Design the near leg at the foot end of an outdoor lounger, 5,000 a year, which takes up to 900 N when a heavy user sits on the last slat. Take the centre of its joint, at the underside of a rail 25 mm thick and 76 mm deep, as datum: the rail keeps its full depth for only 65 mm footward, the floor is 259 mm down, and the foot's front edge must stand at least 80 mm footward so that the lounger doesn't tip. A stretcher 20 mm wide and 28 mm high meets the inner face 48 mm footward and 169 mm down, pulled in by an M6 bolt from outside; the buyer fits the leg from below.

The joint must stay under the deep part of the rail while the foot stands well beyond it, so the leg is raked. It is acacia, 23 mm thick, routed from a sawn blank with the grain along the rake. Large-radius curves bring it from 90 mm wide at the rail to a 62 mm foot whose flat ends 83 mm footward.

The top is a half-thickness lap, 40 mm tall, that slides into a pocket in the rail and takes two bolts; the shoulder carries the weight. If the foot bears on its front edge, 900 N × 83 mm over the 11.5 mm lap gives about 5 MPa.

The stretcher sits in a pocket 8 mm deep with 0.3 mm a side for swelling, which stops it turning. A 7 mm hole takes the bolt through the remaining 15 mm.

The part in FreeCAD (millimetres):

```python
"""Near foot leg."""

import math

import FreeCAD as App
import Part
from FreeCAD import Vector

SEAT_H = 335
EASE = 3  # radius of the eased edges
CORNER = 4
SOCKET_GAP = 0.3
RAIL_H = 76
LEG_T = 23
FOOT_LEG_W = 90
LEG_H = SEAT_H - RAIL_H
FOOT_LEG_BACK = [(-FOOT_LEG_W / 2, -20, 120), (21, -174, 400), (25, -LEG_H, CORNER)]
FOOT_LEG_FRONT = [(87, -LEG_H, CORNER), (91, -184, 400), (FOOT_LEG_W / 2, -5, 30)]
LAP_H, LAP_T, LAP_R = 40, LEG_T / 2, 8
LEG_BOLT_DX, LEG_BOLT_UP = (-15, 15), 11
M6_HOLE = 7
TEE_NUT_HOLE = 8
STRETCHER_W, STRETCHER_H = 20, 28
FOOT_STRETCHER_Z = 90
FOOT_STRETCHER_DX = 48
SOCKET = 8  # depth in the leg


def outline(*corners):
    """A polygon of (x, y, radius) with its corners rounded."""
    points = [Vector(x, y, 0) for x, y, _ in corners]
    arcs = []
    for i, (_, _, radius) in enumerate(corners):
        point = points[i]
        back = (points[i - 1] - point).normalize()
        ahead = (points[(i + 1) % len(points)] - point).normalize()
        half_angle = back.getAngle(ahead) / 2
        setback = radius / math.tan(half_angle)
        middle = (back + ahead).normalize() * (radius / math.sin(half_angle) - radius)
        arcs.append((point + back * setback, point + middle, point + ahead * setback))

    edges = []
    for arc, following in zip(arcs, arcs[1:] + arcs[:1]):
        edges.append(Part.Arc(*arc).toShape())
        edges.append(Part.LineSegment(arc[2], following[0]).toShape())
    return Part.Face(Part.Wire(edges))


def board(shape, thickness):
    """An outline extruded about z = 0, with the edges of both faces eased."""
    shape = shape.translated(Vector(0, 0, -thickness / 2))
    solid = shape.extrude(Vector(0, 0, thickness))
    face_edges = [e for e in solid.Edges if e.BoundBox.ZLength < thickness / 2]
    return solid.makeFillet(EASE, face_edges)


def foot_leg_outline():
    half = FOOT_LEG_W / 2
    return outline((-half, LAP_H, LAP_R), *FOOT_LEG_BACK, *FOOT_LEG_FRONT, (half, LAP_H, LAP_R))


def bolt_hole(x, y, diameter):
    return Part.makeCylinder(diameter / 2, LEG_T, Vector(x, y, -LEG_T / 2))


FOOT_STRETCHER_AT = (FOOT_STRETCHER_DX, FOOT_STRETCHER_Z - LEG_H)

# The outer half is cut away at the top, so that the rail sits on a shoulder.
lap = Part.makeBox(2 * FOOT_LEG_W, 2 * LAP_H, LAP_T, Vector(-FOOT_LEG_W, 0, 0))

socket_w = STRETCHER_W + 2 * SOCKET_GAP
socket_h = STRETCHER_H + 2 * SOCKET_GAP
socket = Part.makeBox(
    socket_w,
    socket_h,
    SOCKET,
    Vector(*FOOT_STRETCHER_AT, -LEG_T / 2) - Vector(socket_w / 2, socket_h / 2, 0),
)
socket = socket.makeFillet(
    EASE + SOCKET_GAP, [e for e in socket.Edges if e.BoundBox.ZLength > SOCKET / 2]
)

holes = [bolt_hole(dx, LEG_BOLT_UP, TEE_NUT_HOLE) for dx in LEG_BOLT_DX]
holes.append(bolt_hole(*FOOT_STRETCHER_AT, M6_HOLE))

result = board(foot_leg_outline(), LEG_T).cut(lap).cut(socket)
for hole in holes:
    result = result.cut(hole)

Part.show(result)
```
